- Carries a grounded stepper motor above a terminal that may be live at 15 kV.
- Datum: the terminal's top face, z = 0, a ring of 67 mm outside and 50 mm bore. Six M4 threads lie on a 60 mm circle. Screw heads inside the bore rise to z = -2.5.
- Live parts on the axis: 36 mm across up to z = 21, then 18 mm up to z = 23.
- The motor's shaft and hub reach 20.6 mm below its face. Between them and the live parts, keep 35 mm of air, and 55 mm along any surface.
- Motor: NEMA 23, with a 38.1 mm pilot 1.6 mm high and four M4 screws on a 47.14 mm square. It sits on 0.8 mm washers, its face no higher than z = 110.
- Loads: a 0.7 kg motor, in any position, and 0.9 N m.
- The terminal reaches 125 °C, the motor 105 °C.
- 300 a year; any tooling must pay for itself.

Heat at both ends and high voltage between them point to PEEK. A mould would not pay at 300 a year, so the part is turned from stock and drilled. It needs no draft.

Height comes from the air gap. Live metal ends at 23 mm and the hub hangs 20.6 mm below the motor, so 85 mm plus the washers leaves 42 mm. One bore of 38.2 mm runs right through: it centres the pilot and clears the 36 mm live part by 1.1 mm. From the live part's top at 21 mm to the pilot, the bore gives 63 mm of surface path.

The tube is 47 mm outside, with a 4.4 mm wall. The flanges are 5 mm thick, 70 mm across below and 75 mm above, to take the two hole patterns. A 2 mm register of 49.75 mm drops into the terminal's bore and stops 0.5 mm above the screw heads. The roots at the tube are rounded to 1 mm.

CAD program (build123d, mm):

```python
"""Standoff."""

from build123d import *

EDGE = 0.5
REGISTER_PLAY = 0.25
M4_CLEAR = 4.5
RING_PCD = 60
RING_HOLES = 6
RING_BORE = 50
TUBE_D, STANDOFF_H, BASE_D, BASE_T, TOP_D, TOP_T, ROOT_R = 47, 85, 70, 5, 75, 5, 1
TUBE_BORE, REGISTER_H = 38.2, 2
HOLE_SQUARE = 47.14
ON_BASE = (Align.CENTER, Align.CENTER, Align.MIN)
CUT = Mode.SUBTRACT


def disc(d, z0, z1, mode=Mode.ADD):
    """A round step or bore on the axis of the piece being built."""
    with Locations((0, 0, z0)):
        Cylinder(d / 2, z1 - z0, align=ON_BASE, mode=mode)


def rims(piece, *places):
    """The circular edges at these (diameter, height)."""
    return [e for e in piece.edges().filter_by(GeomType.CIRCLE)
            if any(abs(2 * e.radius - d) < 0.01 and abs(e.arc_center.Z - z) < 0.01 for d, z in places)]


def circle_of(pcd, count, start=0):
    return PolarLocations(pcd / 2, count, start)


def motor_holes():
    return GridLocations(HOLE_SQUARE, HOLE_SQUARE, 2, 2)


with BuildPart() as p:
    disc(RING_BORE - REGISTER_PLAY, -REGISTER_H, 0)
    disc(BASE_D, 0, BASE_T)
    disc(TUBE_D, BASE_T, STANDOFF_H - TOP_T)
    disc(TOP_D, STANDOFF_H - TOP_T, STANDOFF_H)
    disc(TUBE_BORE, -REGISTER_H, STANDOFF_H, CUT)
    fillet(rims(p, (TUBE_D, BASE_T), (TUBE_D, STANDOFF_H - TOP_T)), ROOT_R)
    chamfer(rims(p, (RING_BORE - REGISTER_PLAY, -REGISTER_H), (TUBE_BORE, -REGISTER_H)), EDGE)
    with circle_of(RING_PCD, RING_HOLES):
        disc(M4_CLEAR, 0, BASE_T, CUT)
    with motor_holes():
        disc(M4_CLEAR, STANDOFF_H - TOP_T, STANDOFF_H, CUT)

result = p.part
```
